Toothed plate for the drum of a hand rope winch. Three plates side by side make a 6 mm wheel at each end of the drum, so each product takes six: 360,000 a year.

Requirements, from the drum's axis:
- Driven by a 21 mm square on the drum core with 4 mm corner radii. After assembly the core's end is staked to a 29 mm round rim over the outermost plate.
- The wound rope reaches 31.8 mm radius, and the wheel must flank it.
- A driving pawl pivots 56 mm from the axis and reaches 40 mm. A holding pawl pivots 62 mm away and reaches 46 mm. Their tips have 1 mm radii.
- The drum must be caught at least every 25 degrees, in one direction only.
- Full load is 144 N m on the drum, shared by six plates.
- Wet, muddy use with little oil.

Each plate carries 24 N m, or about 0.7 kN on a tooth face some 34 mm from the axis. Pawls clicking over the teeth call for a hard surface, so I use 2 mm C45, blanked and pierced in one stroke, hardened to 42 HRC and yellow zinc plated.

Sixteen teeth catch every 22.5 degrees. Before rounding, the roots lie at 32 mm, just outside the rope, and the crests at 39.5 mm. The loaded face is radial. The back falls away gently so that the pawl is lifted over it. A tooth is about 12.6 mm wide at its root, so 700 N shears it at only 28 MPa.

Root and crest are rounded by 1 and 1.2 mm, which spares the hardened corners and the die. The square hole is 21.3 mm, so the plates slide onto the core. The 29 mm rim still overlaps the middle of each flat by almost 4 mm.

CAD program (FreeCAD, mm):

```python
"""Ratchet plate."""

from math import cos, hypot, radians, sin
import FreeCAD as App
import Part
from FreeCAD import Vector

PLATE_T = 2
TEETH = 16
TOOTH = [(32, 0, 1), (39.5, 0, 1.2), (38.5, 8, 8)]  # radius, angle, rounding: root, crest, back
SQUARE = 21
SQUARE_R = 4
SQUARE_PLAY = 0.3


def polar(r, angle):
    return Vector(r * cos(radians(angle)), r * sin(radians(angle)), 0)


def upright_edges(shape):
    return [e for e in shape.Edges if abs(e.tangentAt(e.FirstParameter).z) > 0.99]


points = [polar(r, a + 360 * i / TEETH) for i in range(TEETH) for r, a, _ in TOOTH]
outline = Part.makePolygon(points + [points[0]])
plate = Part.Face(outline).extrude(Vector(0, 0, PLATE_T))
for r, _, rounding in TOOTH:
    corners = [
        e
        for e in upright_edges(plate)
        if abs(hypot(e.CenterOfMass.x, e.CenterOfMass.y) - r) < 1e-3
    ]
    plate = plate.makeFillet(rounding, corners)

side = SQUARE + SQUARE_PLAY
square = Part.makeBox(side, side, PLATE_T, Vector(-side / 2, -side / 2, 0))
square = square.makeFillet(SQUARE_R, upright_edges(square))

result = plate.cut(square)
Part.show(result)
```
